This is the magnet body of a robot joint's power-off brake, and it also carries the motor shaft's rear bearing. Distances are from a shelf in the housing.

- Housing: Ø70 H6 bore ahead of the shelf; M2.5 threads in the shelf on Ø76, every 90° from 0°.
- Bearing: 37 mm outside, from 0 to 7 mm ahead, free to slide. A wave spring, 36.6 mm outside and 1.5 mm high, pushes it forward with 42 N. The shaft must run true within hundredths of a millimetre.
- Motor winding: begins 6.5 mm ahead, outside Ø49.
- Coil: 43.3 × 54.7 × 5.5 mm, lead leaving at 210°.
- Armature: Ø34 to Ø67, 2.7 mm behind when the brake is closed, pulled in by 0.2 mm against six Ø3.5 springs. These are 6.7 mm long when fitted and total 97 N.
- Four M2.5 screws on Ø62, at 75° and every 90° on, take 1.6 Nm.
- Motor leads pass at 30°, in a space 18 mm wide from radius 30.2 outward.
- Brake hub: Ø32, turning in the middle.
- Board mount: four legs 6 mm wide, at 60° and every 90° on, centre with a Ø70.05 bore on the body's rim behind the shelf.

600 a year.

One piece has to carry magnetic flux and centre a bearing. Low-carbon S235 does the first; grinding pilot and bearing seat in one holding does the second. The body is turned, milled from the pole face and zinc plated before grinding.

The pole face lies 2.5 mm behind the shelf, which leaves the armature its 0.2 mm gap. A Ø69.99 pilot centres the body, and four ears 2.5 mm thick rest on the shelf. The coil groove is 5.8 mm deep. Pulling 97 N takes about 0.29 mWb, and the 2.2 mm floor carries that at π × 43 × 2.2 = 297 mm², or 1 T, below saturation.

The bearing seat is Ø37.01, so the ring can slide. A 1 mm lip behind it backs the wave spring and clears the hub by 0.75 mm. Six pockets, 6.5 mm deep on Ø61, hold the springs. A 20 mm notch passes the motor's leads and a 3 mm one the coil's.

The part in build123d (millimetres):

```python
"""Brake yoke. The brake's magnet body, which also carries the shaft's rear bearing.

The part's origin lies in its pole face, 2.5 mm behind the shelf, and z points ahead. Z_ names are heights over the joint's rear face.
"""

import math
from build123d import *

PILOT = 0.01  # play on the diameter, of the pilot (js5) in the housing's H6 bore and of the bearing in its seat (JS6)
LEAD = 0.3
CLEAR = {2: 2.2, 2.5: 2.9, 3: 3.4}  # clearance holes
OD = 90
HUB_H = 6
COVER_H = 21
Z_SEAM = HUB_H + COVER_H
REAR_BEARING = (25, 37, 7)
STATOR_D = 70
SKIRT_H = 5
Z_SHELF = Z_SEAM + SKIRT_H
YOKE_H, YOKE_BOSS_D, YOKE_LIP_D, YOKE_LIP_T, EAR_W, EAR_T = 8, 42, 33.5, 1, 6, 2.5
COIL_BORE, COIL_D, COIL_DEPTH = 43, 55, 5.8
SPRING_POCKET = 3.8
SPRING_DEPTH = 6.5
WAVE_SPRING_H = 1.5
CUTTER_R = 3.5
Z_POLE = Z_SHELF - EAR_T
Z_WAVE_SPRING = Z_POLE + YOKE_LIP_T
Z_REAR_BEARING = Z_WAVE_SPRING + WAVE_SPRING_H
LEAD_ANGLE, LEAD_WAY_W, LEAD_WAY_R, COIL_WAY_W, COIL_WAY_H = 30, 20, 29.5, 3, 2.5
BRAKE_PORT = (LEAD_ANGLE + 180, 37, 0)


def polar(radius, angle, offset=0):
    """The point at that radius and angle, moved sideways by offset."""
    c, s = math.cos(math.radians(angle)), math.sin(math.radians(angle))
    return radius * c - offset * s, radius * s + offset * c


def circle_of(diameter, count, start=0):
    return [polar(diameter / 2, start + 360 * k / count) for k in range(count)]


LOBE_ANGLE = 75
SHELF_BCD = 76
POST_BCD = 62
SPRING_BCD = 61
EAR_HOLES = circle_of(SHELF_BCD, 4)
POST_HOLES = circle_of(POST_BCD, 4, LOBE_ANGLE)
SPRING_HOLES = circle_of(SPRING_BCD, 6)
YOKE = [
    (SHELF_BCD + EAR_W + 1, Z_POLE), (SHELF_BCD + EAR_W + 1, Z_SHELF), (STATOR_D - PILOT, Z_SHELF), (STATOR_D - PILOT, Z_POLE + YOKE_H, 0.5),
    (YOKE_BOSS_D, Z_POLE + YOKE_H), (YOKE_BOSS_D, Z_REAR_BEARING + REAR_BEARING[2], LEAD),
    (REAR_BEARING[1] + PILOT, Z_REAR_BEARING + REAR_BEARING[2], 0.5), (REAR_BEARING[1] + PILOT, Z_WAVE_SPRING),
    (YOKE_LIP_D, Z_WAVE_SPRING), (YOKE_LIP_D, Z_POLE)]
STANDING = (Align.CENTER, Align.CENTER, Align.MIN)


def section(points, datum=0):
    """A half section in the XZ plane, with the height datum at the origin."""
    corners = [(p[0] / 2, p[1] - datum) for p in points]
    with BuildSketch(Plane.XZ) as sketch:
        with BuildLine():
            Polyline(*corners, close=True)
        make_face()
        for point, corner in zip(points, corners):
            if len(point) > 2:
                vertex = sketch.vertices().sort_by_distance((*corner, 0))[0]
                if point[2] > 0:
                    chamfer(vertex, point[2])
                else:
                    fillet(vertex, -point[2])
    return sketch.sketch


def holes(places, diameter, low, high):
    """Cuts upright holes between two heights in the part being built."""
    with Locations(*[(x, y, low) for x, y in places]):
        Cylinder(diameter / 2, high - low, align=STANDING, mode=Mode.SUBTRACT)


def port(place, z=0):
    """The location at a place's angle, radius and sideways offset, with x pointing outward."""
    angle, radius, offset = place
    return Location((*polar(radius, angle, offset), z), (0, 0, angle))


def at_radius(shape, radius):
    return [v for v in shape.vertices() if abs(math.hypot(v.X, v.Y) - radius) < 1e-3]


def lead_way(width=LEAD_WAY_W):
    """The notch by which the motor's leads pass the brake."""
    with BuildSketch() as sketch:
        with Locations(port((LEAD_ANGLE, LEAD_WAY_R + width / 2, 0))):
            RectangleRounded(width, width, CUTTER_R)
    return sketch.sketch


def yoke_outline(blend=2.6):
    with BuildSketch() as outline:
        Circle((STATOR_D - PILOT) / 2)
        SlotCenterToCenter(SHELF_BCD, EAR_W)
        SlotCenterToCenter(SHELF_BCD, EAR_W, rotation=90)
        fillet(at_radius(outline, (STATOR_D - PILOT) / 2), blend)
    return outline.sketch


with BuildPart() as yoke:
    revolve(section(YOKE, Z_POLE), Axis.Z)
    with BuildSketch():
        Circle(OD / 2)
        add(yoke_outline(), mode=Mode.SUBTRACT)
    extrude(amount=EAR_T, mode=Mode.SUBTRACT)
    extrude(lead_way(), YOKE_H, mode=Mode.SUBTRACT)
    with BuildSketch():
        Circle(COIL_D / 2)
        Circle(COIL_BORE / 2, mode=Mode.SUBTRACT)
    extrude(amount=COIL_DEPTH, mode=Mode.SUBTRACT)
    with Locations(port((BRAKE_PORT[0], (COIL_D + STATOR_D) / 4, 0))):
        Box((STATOR_D - COIL_D) / 2 + 2, COIL_WAY_W, COIL_WAY_H, align=STANDING, mode=Mode.SUBTRACT)
    holes(SPRING_HOLES, SPRING_POCKET, 0, SPRING_DEPTH)
    holes(POST_HOLES, 2.5, 0, YOKE_H)
    holes(EAR_HOLES, CLEAR[2.5], 0, EAR_T)

result = yoke.part
```
